One cap must close either end of a pneumatic drive and hold its springs. Origin: bore centre at the joint, z outward.

- Housing, less its port ledge: 100 mm high, 63 wide at top and bottom, 84 halfway. Four M6 × 50 screws at (±26.5, ±43.5).
- Springs, preloaded 36 mm: outer (61 mm outside) and middle (38 inside) end at z = 18.5, inner (28.7 inside) at 17. 6 mm of screw must still hold when they are free.
- Piston skirt: 70 mm across, enters 5.2 mm.
- Air channel to the spring room: 4 mm, at (±30, −30) depending on the end.
- Seal: 2 mm cord, 39.7 mm from the centre, 3.8 mm round both channel positions.
- On the axis: M6 stop screw, O-ring, lock nut.

At 10 bar the cap takes 4,420 N, 2,500 of it through the stop screw. Sheltered outdoors; 38 mm length available; 12,000 a year.

The cap is a domed cup with seats for three springs, which suits die casting in A380. The joint face, seal groove, air slots, holes and thread are cut. Powder coating protects it outdoors.

The wall over the springs is 3.5 mm. Inside, a 63 mm cup centres the outer spring, a 36.6 mm step the middle one and a 27 mm boss the inner one. The boss is hollow from outside, which keeps its wall even and sinks the lock nut.

The stop screw has 8 mm of thread: 2,500 N / (π × 6 × 8 mm) = 17 MPa.

The screw heads sit 8 mm above the joint. That leaves 42 mm of screw in the housing, and 6 mm after the springs have relaxed by 36.

The seal groove is 1.55 mm deep and squeezes the cord by 22%. Seal lobes and air slots are on both sides, so the same cap fits either end.

The model, in FreeCAD:

```python
"""End cap."""

import math

import FreeCAD as App
import Part
from FreeCAD import Vector

HEIGHT = 100
TOP_W = 63
SIDE_X = 43.3
SIDE_R = 50
SCREW_X, SCREW_Z = 26.5, 43.5
CHANNEL = 30
LINK_D = 3
SEAL_SEAT = 1.5
END_SEAT_D = 9
CAP_T, CAP_SEAT, CAP_H, DOME_D, CROWN_D, CAP_WALL = 9, 8, 22, 81, 65, 3.5
NUT_RECESS, NUT_FLOOR = 19, 13.5
CAVITY_D, BOSS_END = 72, 4
SEAL_R = 39.7
LOBE_R = 3.8
SEAL_W = 2.5
SEAL_DEPTH = 1.55
AIR_WAY = 3
CUP_D, STEP_D, STEP_H, BOSS_D = 63, 36.6, 1.5, 27
CAP_SCREWS = [(i * SCREW_X, j * SCREW_Z) for i, j in ((-1, -1), (1, -1), (1, 1), (-1, 1))]


def line(a, b):
    return Part.LineSegment(a, b).toShape()


def arc(a, b, c):
    return Part.Arc(a, b, c).toShape()


def outline(points, inset=0):
    """A closed wire through (u, v) or (u, v, corner radius).

    An inset moves it inwards; every corner must then be convex and rounded.
    """
    corners = []
    for i, (u, v, *rounding) in enumerate(points):
        corner = Vector(u, v, 0)
        if not rounding:
            corners.append([corner])
            continue
        radius = rounding[0]
        before = (Vector(*points[i - 1][:2]) - corner).normalize()
        after = (Vector(*points[(i + 1) % len(points)][:2]) - corner).normalize()
        half = before.getAngle(after) / 2
        inward = (before + after).normalize()
        centre = corner + inward * (radius / math.sin(half))
        reach = radius / math.tan(half)
        ends = (corner + before * reach, centre - inward * radius, corner + after * reach)
        corners.append([centre + (p - centre) * (1 - inset / radius) for p in ends])

    edges = []
    for i, corner in enumerate(corners):
        if len(corner) == 3:
            edges.append(arc(*corner))
        edges.append(line(corner[-1], corners[(i + 1) % len(corners)][0]))
    return Part.Wire(edges)


def turned(points):
    """The (r, z) outline revolved about z."""
    face = Part.Face(outline(points)).rotated(Vector(0, 0, 0), Vector(1, 0, 0), 90)
    return face.revolve(Vector(0, 0, 0), Vector(0, 0, 1), 360)


def both_sides(points):
    return [*points, *[(-p[0], *p[1:]) for p in reversed(points)]]


def seal_path(offset=0):
    """The cap seal runs round the bore and the air channel, on either hand."""
    lobe, reach = Vector(CHANNEL, -CHANNEL, 0), CHANNEL * math.sqrt(2)
    lean = math.acos((SEAL_R - LOBE_R) / reach)
    upper, middle, lower = (Vector(math.cos(a), math.sin(a), 0)
                            for a in (lean - math.pi / 4, -math.pi / 4, -lean - math.pi / 4))
    seal_r, lobe_r = SEAL_R + offset, LOBE_R + offset
    right = [upper * seal_r, lobe + upper * lobe_r, lobe + middle * lobe_r, lobe + lower * lobe_r, lower * seal_r]
    left = [Vector(-p.x, p.y, 0) for p in reversed(right)]
    edges = []
    for side, other, top in ((right, left, seal_r), (left, right, -seal_r)):
        edges += [
            arc(other[4], Vector(0, top, 0), side[0]),
            line(side[0], side[1]),
            arc(side[1], side[2], side[3]),
            line(side[3], side[4]),
        ]
    return Part.Wire(edges)


def cap_casting(stock=0):
    floor, slope = CAP_H - CAP_WALL, (DOME_D - CROWN_D) / 2 / (CAP_H - CAP_T)
    profile = both_sides([(TOP_W / 2, -HEIGHT / 2, 1.2), (SIDE_X, 0, SIDE_R), (TOP_W / 2, HEIGHT / 2, 1.2)])
    inset = (CAP_T + stock) * math.tan(math.radians(1.5))
    bottom = outline(profile).translated(Vector(0, 0, -stock))
    top = outline(profile, inset).translated(Vector(0, 0, CAP_T))
    cap = Part.makeLoft([bottom, top], True, True)
    cap = cap.makeFillet(0.7, [e for e in cap.Edges if e.CenterOfMass.z > CAP_T - 0.01])

    # seats for the screw heads
    seat = Part.Face(outline([(-11, -11, 6), (11, -11, 6), (11, 11, 6), (-11, 11, 6)])).extrude(Vector(0, 0, CAP_T))
    for x, y in CAP_SCREWS:
        cap = cap.cut(seat.translated(Vector(x + math.copysign(5, x), y + math.copysign(5, y), CAP_SEAT)))

    cap = cap.fuse(turned([(NUT_RECESS / 2, CAP_T - 1), (DOME_D / 2 + 0.45, CAP_T - 1), (DOME_D / 2 + 0.45, CAP_T), (DOME_D / 2, CAP_T, 0.75), (CROWN_D / 2, CAP_H, 2), (0, CAP_H), (0, CAP_T - 1)])).removeSplitter()
    cap = cap.cut(turned([(0, NUT_FLOOR), (NUT_RECESS / 2 - 0.5, NUT_FLOOR, 0.8), (NUT_RECESS / 2, CAP_H), (0, CAP_H)]))
    rim = [e for e in cap.Edges
           if abs(e.CenterOfMass.z - CAP_H) < 0.01
           and type(e.Curve) is Part.Circle
           and abs(e.Curve.Radius - NUT_RECESS / 2) < 0.01]
    cap = cap.makeFillet(1, rim)
    cap = cap.cut(turned([(0, BOSS_END + 1.5), (1.8, BOSS_END + 1.5, 0.8), (2.25, NUT_FLOOR), (0, NUT_FLOOR)]))  # cored for the stop screw
    cup, step, boss, web = CUP_D / 2, STEP_D / 2, BOSS_D / 2, NUT_FLOOR - CAP_WALL
    cap = cap.cut(turned([(0, -1), (CAVITY_D / 2 + 0.5, -1), (CAVITY_D / 2, floor - (CAVITY_D / 2 - cup) / slope, 3), (cup, floor, 0.8), (step, floor, 0.6), (step - 0.2, floor - STEP_H, 0.3),
                          (boss, floor - STEP_H, 0.8), (boss - 0.5, web, 2), (6.8, web, 1), (6.5, BOSS_END, 1), (0, BOSS_END)]))  # spring room
    return cap


cap = cap_casting()
for x, y in CAP_SCREWS:
    cap = cap.cut(Part.makeCylinder(3.3, CAP_H, Vector(x, y, 0)))
cap = cap.cut(turned([(0, 0), (3, 0), (3, NUT_FLOOR - SEAL_SEAT), (END_SEAT_D / 2, NUT_FLOOR - SEAL_SEAT), (END_SEAT_D / 2, NUT_FLOOR), (0, NUT_FLOOR)]))

# seal groove
outer, inner = (Part.Face(seal_path(w)).extrude(Vector(0, 0, SEAL_DEPTH)) for w in (SEAL_W / 2, -SEAL_W / 2))
cap = cap.cut(outer.cut(inner))

# air ways from the channel
for side in (-1, 1):
    start, end = Vector(side * (CHANNEL - 8), 8 - CHANNEL, 0), Vector(side * CHANNEL, -CHANNEL, 0)
    along = (end - start).normalize() * (LINK_D / 2)
    across = Vector(-along.y, along.x, 0)
    slot = Part.Wire([
        line(start + across, end + across),
        arc(end + across, end + along, end - across),
        line(end - across, start - across),
        arc(start - across, start - along, start + across),
    ])
    cap = cap.cut(Part.Face(slot).extrude(Vector(0, 0, AIR_WAY)))

result = cap.removeSplitter()
Part.show(result)
```
